An elbow housing on a robot arm is open on one side so that its electronics can be reached. Design the lid. Datum: elbow axis z and link axis x, with the link toward −x and the lid toward −z.

The housing's flat seat lies at z = −52. Its rounded outline there is about 170 mm across and ends in a step at x = −86; the lid should carry the rounded skin on. The opening is 122 across, with a 20 mm wide cable notch out to x = −77. M4 threads sit on a 72 mm radius at 0, 65, 130, 230 and 295°, and at (−77, ±20).

A circuit board 84 across faces the lid at z = −57.6. Its plugs and cables reach z = −84 within a 45 mm radius, and a 5.6 mm cable comes in over the notch.

The lid carries no arm load, but meets knocks, rain and hoses. 20 a year.

To continue a rounded cast skin I use the same route, a sand casting in A356, milled on the seat and on the edge toward the link. Folded sheet couldn't follow that skin, and milling it from solid would take long.

The dome is 40 mm deep, to z = −92. Inside, a pocket about 100 mm across goes down to z = −86, 2 mm clear of the cables, under a roof 4 mm thick in the middle. A tapered relief, 22 mm wide at its mouth, lets the incoming cable cross the seat.

The seven M4 screws don't pass through the full height. Their heads sit on 8 mm of metal, five in 9 mm slots that open outward and the two beside the cable notch in round 9 mm holes from the outside, so short screws do and a driver gets in. A gap of 0.5 mm at the step makes sure that the lid bears on its seat alone. Liquid gasket, spread on the seat all round the opening and the notch, keeps water out. A raised disc 112 mm across finishes the outside.

The part in FreeCAD (millimetres):

```python
"""First elbow cap."""

import math
import FreeCAD as App
import Part
from FreeCAD import Vector

back = -92
split = -52
step = -86
neck_d = 182
way = 122
screws = 72
disc = 56
rows = [(-112, -91, 91, 91, 2), (-85, -90, 89, 91, 2.05), (-45, -88, 87, 93, 2.3), (0, -86, 85, 94, 2.7)]
CAP_SCREW_ANGLES = (0, 65, 130, 230, 295)
CAP_STOCK = 2
CLEAR = 4.5
UP = Vector(0, 0, 1)


def polar(r, angle):
    return r * math.cos(math.radians(angle)), r * math.sin(math.radians(angle))


def profile(points):
    """A face through corner points. A third number rounds that corner."""
    spots, corners = [Vector(p[0], p[1], 0) for p in points], []
    for k, p in enumerate(points):
        here, size = spots[k], p[2] if len(p) > 2 else 0
        if not size:
            corners.append((here, None, here))
            continue
        before = (spots[k - 1] - here).normalize()
        on = (spots[(k + 1) % len(spots)] - here).normalize()
        half = before.getAngle(on) / 2
        leg = size / math.tan(half)
        middle = here + (before + on).normalize() * (size / math.sin(half) - size)
        corners.append((here + before * leg, middle, here + on * leg))
    edges = []
    for (a, middle, b), following in zip(corners, corners[1:] + corners[:1]):
        if middle is not None:
            edges.append(Part.Arc(a, middle, b).toShape())
        if (b - following[0]).Length > 1e-6:
            edges.append(Part.LineSegment(b, following[0]).toShape())
    return Part.Face(Part.Wire(edges))


def turn(points):
    """Revolves (radius, height) points about the upright axis."""
    face = profile(points)
    face.rotate(Vector(0, 0, 0), Vector(1, 0, 0), 90)
    return face.revolve(Vector(0, 0, 0), UP, 360)


def spline(points, start, end):
    """A cubic spline through points one unit of parameter apart, with the given end derivatives."""
    last = len(points) - 1
    weights, sums = [2.0], [points[1] - points[0] - start]
    for k in range(1, last + 1):
        if k < last:
            weight, bend = 4.0, points[k + 1] - points[k] * 2 + points[k - 1]
        else:
            weight, bend = 2.0, end - points[k] + points[k - 1]
        sums.append(bend - sums[-1] * (1 / weights[-1]))
        weights.append(weight - 1 / weights[-1])
    bends = [sums[last] * (1 / weights[last])]
    for k in range(last - 1, -1, -1):
        bends.append((sums[k] - bends[-1]) * (1 / weights[k]))
    bends = bends[::-1]
    poles = [points[0], points[0] + start * (1 / 3)]
    poles += [points[k] - bends[k] for k in range(1, last)]
    poles += [points[last] - end * (1 / 3), points[last]]
    curve = Part.BSplineCurve()
    curve.buildFromPolesMultsKnots(poles, [4] + [1] * (last - 1) + [4], [float(k) for k in range(last + 1)], False, 3)
    return curve.toShape()


def section(x, y0, y1, half, fullness, lean):
    """A rounded outline across x, from y0 to y1 along z and half to each side; both halves lean in from the parting for draft."""
    mid, wide, edges = (y0 + y1) / 2, (y1 - y0) / 2, []
    inward = min(lean * half, 0.6 * wide)
    for high in (half, -half):
        fine = []
        for k in range(401):
            t = k * math.pi / 400
            r = abs(math.sin(t)) ** (2 / fullness) if 0 < k < 400 else 0
            across = math.copysign(abs(math.cos(t)) ** (2 / fullness), math.cos(t))
            fine.append(Vector(x, high * r, mid + (wide - inward * r) * across))
        run = [0.0]
        for a, b in zip(fine, fine[1:]):
            run.append(run[-1] + (b - a).Length)
        points = [fine[0]]
        for k in range(1, 12):
            along = run[-1] * k / 12
            i = sum(1 for length in run if length <= along) - 1
            points.append(fine[i] + (fine[i + 1] - fine[i]) * ((along - run[i]) / (run[i + 1] - run[i])))
        points.append(fine[-1])
        ways = [Vector(0, way * high, -inward).normalize() * (run[-1] / 12) for way in (1, -1)]
        edges.append(spline(points, *ways))
    return Part.Wire(edges)


def elbow_skin(wall=0.0):
    """The head of an elbow: a round neck that fills out into a barrel with a domed end. With wall, the room inside."""
    spans = []
    for a, b in zip(rows, rows[1:]):
        spans += [tuple(u + (v - u) * k / 2 for u, v in zip(a, b)) for k in range(2)]
    _, cap, seam, radius, fullness = rows[-1]
    spans = [(x, y0 + wall, y1 - wall, half - wall, n) for x, y0, y1, half, n in spans]
    for angle in (0, 12, 24, 36, 48, 58, 67, 75, 81, 86):
        x, half = polar(radius - wall, 90 - angle)
        shrink = math.cos(math.radians(angle)) ** (2 / 3.4)
        spans.append((x, (cap + wall) * shrink, (seam - wall) * shrink, half, fullness))
    return Part.makeLoft([section(*span, 0.02) for span in spans], True, False, False, 8)


def cap_outside():
    """A dome with a raised disc and panel."""
    panel = profile([(0, disc + 9, 6), (step + 16, 0.44 * neck_d - 22, 6), (step + 16, 22 - 0.44 * neck_d, 6), (0, -disc - 9, 6)])
    panel.translate(Vector(0, 0, split - 6))
    raised = elbow_skin(-2).common(panel.extrude(Vector(0, 0, -80)))
    plate = turn([(0, split - 4), (disc + 6, split - 4), (disc, back, 2), (disc - 6, back), (disc - 9, back + 2), (0, back + 2)])
    return elbow_skin().fuse(raised).fuse(plate)


def cap_room():
    mouth = split + CAP_STOCK + 1
    room = elbow_skin(4).common(Part.makeCone(way / 2 - 2, way / 2 + 1, 80, Vector(0, 0, mouth - 80)))
    # room for the servo board's plugs, and a cable notch
    plugs = Part.makeCone(disc - 7, disc - 5, mouth - back - 6, Vector(0, 0, back + 6))
    notch = elbow_skin(4.5).common(Part.makeCone(9, 11, 60, Vector(-way / 2 - 1, 0, mouth - 60)))
    return room.fuse(plugs).fuse(notch)


# The two screws at the cap's neck end
neck_spots = [(step + 9, y) for y in (-20, 20)]
cap_spots = [polar(screws, angle) for angle in CAP_SCREW_ANGLES] + neck_spots
# Height of the spot faces under the cap's screws
cap_seat = split - 8

# All that lies on the cap's side of the split
cap_side = Part.makeBox(300, 300, 100, Vector(step + 0.5, -150, split - 100))

cap = cap_outside().common(cap_side).cut(cap_room())

for x, y in cap_spots:
    cap = cap.cut(Part.makeCylinder(CLEAR / 2, 8, Vector(x, y, cap_seat)))

# Slots of the five screws on the radius, each open toward the outside
slot = Part.Face(Part.Wire([
    Part.Arc(Vector(0, 4.5, 0), Vector(-4.5, 0, 0), Vector(0, -4.5, 0)).toShape(),
    Part.LineSegment(Vector(0, -4.5, 0), Vector(35.5, -4.5, 0)).toShape(),
    Part.LineSegment(Vector(35.5, -4.5, 0), Vector(35.5, 4.5, 0)).toShape(),
    Part.LineSegment(Vector(35.5, 4.5, 0), Vector(0, 4.5, 0)).toShape(),
])).extrude(Vector(0, 0, -50))
for angle, (x, y) in zip(CAP_SCREW_ANGLES, cap_spots):
    at = App.Placement(Vector(x, y, cap_seat), App.Rotation(UP, angle if x > 0 else math.copysign(90, y)))
    cap = cap.cut(slot.transformed(at.toMatrix()))

for x, y in neck_spots:
    cap = cap.cut(Part.makeCylinder(9 / 2, 50, Vector(x, y, cap_seat - 50)))

result = cap.removeSplitter()
Part.show(result)
```
